If the limit switches fail, a loaded carriage of 2,900 kg runs into rubber buffers at 0.26 m/s. Each buffer needs a seat at the end of its rail, and that seat is your part.

The rail is a steel channel on its side: 140 mm high, 60 mm wide, 8 mm thick, open toward one side. Take the middle of its 140 × 60 mm end as datum. The buffer's axis lies 35.5 mm above it and 10 mm toward the open side. The buffer is 40 mm in diameter, with an M8 stud 12 mm long, and points along the inside of the channel. Allow for 6 kN along its axis. A rail bar passes over the top of the channel's end, so nothing may stand above the channel. Four ends per machine make 400 a year.

A flat plate across the channel's end seats the buffer and closes the profile. It is laser-cut from 12 mm S235, and the one M8 hole is tapped in a jig. The thickness gives the whole 12 mm stud a thread.

The plate is 134 mm high and 57 mm wide. It stands 3 mm back from the web and from both flanges, which leaves room for a weld on three sides and keeps it below the rail bar. On the open side it is flush. Weld the plate on before the rail bar: afterwards the bar leaves only a slot 3 mm high and 12 mm deep over the upper edge, too narrow for a torch.

The buffer pushes the plate off the channel's end, so only the welds hold it. Its axis lies 31.5 mm below the upper weld and 102.5 mm above the lower one. Even without the weld along the web, the upper one takes 4.6 kN. On 57 mm of weld with a 2.1 mm throat that is about 38 MPa, and 73 MPa at the open end, since the buffer sits 8.5 mm off the weld's middle. The plate bends under 4.6 kN × 31.5 mm; on the 49 × 12 mm left beside the hole that gives about 123 MPa, half the yield of S235.

CAD program (build123d, mm):

```python
"""Rail end."""

from build123d import *

X = Vector(1, 0, 0)
Z = Vector(0, 0, 1)
CHANNEL = (140, 60, 8)
BASE_TOP = 160
ROLLER_D = 52
BUFFER_Y = 10
ROLLER_Z = BASE_TOP + CHANNEL[0] - CHANNEL[2] - ROLLER_D / 2 - 0.5
RAIL_END_T = 12


def spot(at, way=Z, turn=0):
    """A frame at a point, its z along way, its y upward, then turned about way."""
    way = Vector(way)
    return Plane(Vector(at), x_dir=X if abs(way.Z) > 0.999 else Z.cross(way), z_dir=way).location * Rot(0, 0, turn)


def outline(*corners):
    """A polygon through (x, y) or (x, y, corner radius)."""
    with BuildSketch() as s:
        with BuildLine():
            Polyline(*[c[:2] for c in corners], close=True)
        make_face()
        for x, y, r in [c for c in corners if len(c) > 2 and c[2]]:
            fillet(s.vertices().sort_by_distance((x, y, 0))[0], r)
    return s.sketch


def slab(sketch, z0, z1, mode=Mode.ADD):
    extrude(Pos(0, 0, z0) * sketch, amount=z1 - z0, dir=Z, mode=mode)


def block(x, y, z, mode=Mode.ADD, r=0):
    slab(outline((x[0], y[0], r), (x[1], y[0], r), (x[1], y[1], r), (x[0], y[1], r)), *z, mode)


def boss(d, at, way, length, mode=Mode.ADD):
    with Locations(spot(at, way)):
        Cylinder(d / 2, length, align=(Align.CENTER, Align.CENTER, Align.MIN), mode=mode)


def opening(d, at, way, length):
    boss(d, at, way, length, Mode.SUBTRACT)


JIG_HOLES = []  # the holes of the piece last built that are drilled, reamed or tapped in a jig, or bored


def hole(d, at, way, depth, how="drill", pitch=None):
    JIG_HOLES.append(dict(d=d, at=tuple(Vector(at)), along=tuple(Vector(way)), depth=depth, how=how, pitch=pitch))
    opening(d, Vector(at) - Vector(way) * 0.01, way, depth + 0.02)


def plate_holes(d, points, t, how="cut", pitch=None):
    """Holes through a plate that lies on z = 0: cut with its outline, or finished in a jig."""
    for x, y in points:
        if how == "cut":
            opening(d, (x, y, -1), Z, t + 2)
        else:
            hole(d, (x, y, t), -Z, t, how, pitch)


with BuildPart() as p:
    block((-CHANNEL[1] / 2 + 3, CHANNEL[1] / 2), (-CHANNEL[0] / 2 + 3, CHANNEL[0] / 2 - 3), (0, RAIL_END_T), r=3)
    plate_holes(8, [(BUFFER_Y, ROLLER_Z - BASE_TOP - CHANNEL[0] / 2)], RAIL_END_T, "tap")

result = p.part
```
